Pressing this pad down with up to 25 N releases the latch of a server power supply. It sits on the end of the latch's steel tongue, which is 14 mm wide and 1 mm thick, enters 8.5 mm deep from the pad's rear and has two 3 mm holes, 6 mm apart and 5 mm in from that rear. For the first 1.5 mm in from the rear the tongue is only 10.5 mm wide, cut back 3.5 mm on the right as seen from the pad's outer end. The pad may be 25 mm long at most. A mains plug, when fitted, lies below with its top 6 mm under the tongue's underside. The latch lets go once the pad has dropped 4 mm, and that must not happen while the plug is in. The pad is green as a touch point, must not feed a fire, and is never to come loose; 60,000 a year.

The plug has to stop the pad within 4 mm, so something must hang at least 2 mm below the tongue. The pad's underside is only 1.7 mm below it, which would allow 4.3 mm. A rib 1.4 mm thick goes 1.1 mm lower and lands after 3.2 mm.

I mould the pad straight over the tongue in green flame-retardant PC-ABS. The plastic flows through the two holes and locks there, so there is no clip or glue to fail. It lies 2.3 mm above the steel and 1.7 mm below, thin enough to cool evenly.

The pad is 20 mm wide and 20.5 mm long. Its top rises from 5 mm at the rear to 8.7 mm at the outer end, which brings the thumb to where its lever is longest. That thick end is cored out from below, with side walls of 2.2 mm, and the rib runs up through the hollow to brace its roof. The sides have 1° of draft.

The part in CadQuery (millimetres):

```python
"""Thumb pad. Moulded over the latch's tongue. Its back is on x = 0 and its underside on z = 0."""

import cadquery as cq

DRAFT = 1
LATCH_T = 1.0
TONGUE_TOP, TONGUE_WIDTH, TONGUE_END = 80.5, 14, -19
PAD_AT, PAD_WIDTH, PAD_LENGTH, PAD_HIGH, PAD_BUMP = (-10.5, -26, 77.8), 20, 20.5, 5, 8.7
PAD_WALL, PAD_DIP = 2.2, 10
RIB_X, RIB_T, RIB_LOW = (-19.5, -6.5), 1.4, 1.1  # it lands on a fitted plug, so that the cord must come out first
ANCHOR_X, ANCHOR_PITCH, ANCHOR_D = -15.5, 6, 3  # holes in the tongue, which the pad fills

TONGUE_Z = TONGUE_TOP - LATCH_T / 2
tip, dip, parting = -PAD_LENGTH, -PAD_DIP, TONGUE_Z - PAD_AT[2]


def make_tongue():
    """The end of the latch spring that the pad is moulded over, in the pad's frame."""
    end, buried, clear = TONGUE_END - PAD_AT[0], -1.5, 1
    side, neck = TONGUE_WIDTH / 2, -TONGUE_WIDTH / 4
    return (
        cq.Workplane("XY", origin=(0, 0, parting - LATCH_T / 2))
        .polyline([(end, side), (clear, side), (clear, neck), (buried, neck), (buried, -side), (end, -side)])
        .close()
        .pushPoints([(ANCHOR_X - PAD_AT[0], y * ANCHOR_PITCH / 2) for y in (-1, 1)])
        .circle(ANCHOR_D / 2)
        .extrude(LATCH_T)
    )


def pad_hollow():
    # Cores out the thumb rest from below
    section = (
        cq.Workplane("XZ", origin=(0, PAD_WIDTH / 2, 0))
        .polyline([(tip, 0), (dip, 0), (dip, PAD_HIGH - PAD_WALL), (dip - 5.5, PAD_BUMP - 2.6), (tip, PAD_BUMP - 2.6)])
        .close()
        .extrude(PAD_WIDTH)
    )
    return (
        cq.Workplane("XY", origin=((tip + PAD_WALL + dip) / 2, 0, 0))
        .rect(dip - tip - PAD_WALL, PAD_WIDTH - 2 * PAD_WALL)
        .extrude(PAD_BUMP, taper=DRAFT)
        .intersect(section)
        .edges("not <Z")
        .fillet(0.8)
    )


def pad_crown():
    """The envelope that shapes the top of the pad."""
    crown = (
        cq.Workplane("XZ", origin=(0, PAD_WIDTH / 2 + 0.1, 0))
        .polyline([(0.1, -2), (0.1, PAD_HIGH), (dip + 0.5, PAD_HIGH), (dip - 5.5, PAD_BUMP), (tip - 0.1, PAD_BUMP), (tip - 0.1, -2)])
        .close()
        .extrude(PAD_WIDTH + 0.2)
    )
    for (x, z), radius in (((dip + 0.5, PAD_HIGH), 10), ((dip - 5.5, PAD_BUMP), 4), ((tip - 0.1, PAD_BUMP), 3.5)):
        crown = crown.edges(cq.selectors.NearestToPointSelector((x, 0, z))).fillet(radius)
    return crown.edges("not <Z").fillet(1.2)


outline = cq.Sketch().rect(PAD_LENGTH, PAD_WIDTH).vertices().fillet(1.5).reset()
upper, lower = (
    cq.Workplane("XY", origin=(tip / 2, 0, parting)).placeSketch(outline).extrude(amount, taper=DRAFT)
    for amount in (PAD_BUMP, -parting)
)
rib = (
    cq.Workplane("XY", origin=(sum(RIB_X) / 2, 0, -RIB_LOW))
    .slot2D(RIB_X[1] - RIB_X[0], RIB_T)
    .extrude(PAD_BUMP, taper=-DRAFT)
)

# The rib is blended into the underside and the hollow all the way round
rib_foot = cq.selectors.BoxSelector(
    (RIB_X[0] - 0.5, -RIB_T, -0.1), (RIB_X[1] + 0.5, RIB_T, PAD_BUMP), boundingbox=True
)
pad = (
    upper.union(lower)
    .cut(pad_hollow())
    .union(rib)
    .edges(rib_foot)
    .fillet(0.5)
    .intersect(pad_crown())
    .cut(make_tongue())
)

result = pad
```
